Design the front wall of a welded box that holds a driven spindle. The datum is the spindle line at the wall's outer face, with z up. The wall is 450 mm wide, from the foot at z = -579 to the lid at z = 194, and side walls stand behind its edges, 426 mm apart inside. A bearing housing enters from the front with a 145 mm barrel, a 180 mm flange and six M8 screws on a 162 mm circle, two of them level with the spindle line. A reducer bolts behind, its shaft at z = -160, with a 70 mm pilot and four M8 threads on a 95 mm circle, at 45 degrees to the vertical; it meshes with a gear on the spindle. A flat insulator covers x = ±93, z = -198 to -96, with M6 screws at x = ±72, z = -122 and -172. A 22 mm terminal passes through at z = -245. The spindle pushes backward with 5.9 kN. Yearly need: 30.

Two things matter here: stiffness behind the spindle, and a true distance between the spindle and the reducer.

The wall is 20 mm S235, laser-cut. Taken as a 426 mm beam of that same height, less the 145 mm bore and the 70 mm reducer bore below it, it carries 5,900 x 426 / 4 = 628 N m at about 45 MPa. The thickness also gives the housing's M8 screws 20 mm of thread.

The spindle seat and the holes are machined after the box is welded, because welding would shift the 160 mm gear centres. The 70 mm reducer bore lies 52 mm below the spindle bore, so a sound web remains between them.

The reducer's screws come from the front. Their heads sit in 9 mm counterbores, so the insulator lies flat over them. Its own M6 holes are tapped outside the reducer's screw circle. The terminal has a 22.5 mm hole.

The part in build123d (millimetres):

```python
"""Far front wall."""

import math
from functools import cache
from build123d import *

AHEAD = (0, 1, 0)
CLEARANCE = {3: 3.4, 4: 4.5, 5: 5.5, 6: 6.6, 8: 9, 10: 11, 12: 13.5, 16: 17.5}  # ISO 273 medium
COUNTERBORE = {5: 10, 6: 11, 8: 15, 10: 18, 12: 20}  # DIN 974, each 1 deeper than the thread's size
PLATE = 20


def grid(xs, ys, zs):
    return [(x, y, z) for x in xs for y in ys for z in zs]


def both(size, about=0):
    return about - size, about + size


def circle_of(d, count, z=0, start=45):
    turns = [math.radians(start + 360 * k / count) for k in range(count)]
    return [(d / 2 * math.cos(a), d / 2 * math.sin(a), z) for a in turns]


AXIS_Z = 940
BEAM = 150
BEAM_Z = 116
BEAM_TOP = BEAM_Z + BEAM
BASE_BAR = (60, 700, 50)
BASE_T = 25
BASE_TOP = BEAM_TOP + BASE_BAR[2] + BASE_T
GEARMOTOR_PILOT = 70
GEARMOTOR_CIRCLE = 95
HEAD_W = 450
HEAD_TOP = 210
HEAD_LID = 16
FAR_FOOT = BASE_TOP + PLATE - AXIS_Z
BOSS_L = 30
BARREL_D = 145
BOSS_CIRCLE = 162
SPUR_MODULE = 4
WHEEL_TEETH = 60
PINION_TEETH = 20
SPUR_CENTRES = SPUR_MODULE * (WHEEL_TEETH + PINION_TEETH) / 2
INSULATOR_SCREWS = grid(both(72), [0], (-122, -172))
RETURN_STUD, RETURN_BARREL = (0, 0, -245), 22


def block(x, y, z, mode=Mode.ADD):
    """A box between three pairs of limits."""
    with Locations((min(x), min(y), min(z))):
        Box(max(x) - min(x), max(y) - min(y), max(z) - min(z), align=Align.MIN, mode=mode)


def drums(points, way, d, length, mode=Mode.ADD):
    """Cylinders that start at the points and run along way."""
    with Locations(*[Plane(p, z_dir=way).location for p in points]):
        Cylinder(d / 2, length, align=(Align.CENTER, Align.CENTER, Align.MIN), mode=mode)


def drilled(points, face, d, depth):
    """Holes in the face that looks toward face."""
    drums(points, -Vector(face), d, depth, Mode.SUBTRACT)


def cleared(points, face, m, depth):
    drilled(points, face, CLEARANCE[m], depth)


def sunk(points, face, m, depth):
    cleared(points, face, m, depth)
    drilled(points, face, COUNTERBORE[m], m + 1)


GEARMOTOR_SCREWS = circle_of(GEARMOTOR_CIRCLE, 4)
LID_Z = HEAD_TOP - HEAD_LID
BOSS_SCREWS = circle_of(BOSS_CIRCLE, 6, BOSS_L, 0)


def on_face(points, z=0):
    """Points of the spindle's plane as they lie on the head's front face."""
    return [(p[0], 0, p[1] + z) for p in points]


def head_front(foot):
    block(both(HEAD_W / 2), (-PLATE, 0), (foot, LID_Z))
    drilled([(0, 0, 0)], AHEAD, BARREL_D, PLATE)
    drilled(on_face(BOSS_SCREWS), AHEAD, 8, PLATE)
    drilled(INSULATOR_SCREWS, AHEAD, 6, PLATE)
    drilled([RETURN_STUD], AHEAD, RETURN_BARREL + 0.5, PLATE)


@cache
def make_far_front_wall():
    with BuildPart() as wall:
        head_front(FAR_FOOT)
        drilled([(0, 0, -SPUR_CENTRES)], AHEAD, GEARMOTOR_PILOT, PLATE)
        sunk(on_face(GEARMOTOR_SCREWS, -SPUR_CENTRES), AHEAD, 8, PLATE)
    return wall.part


result = make_far_front_wall()
```
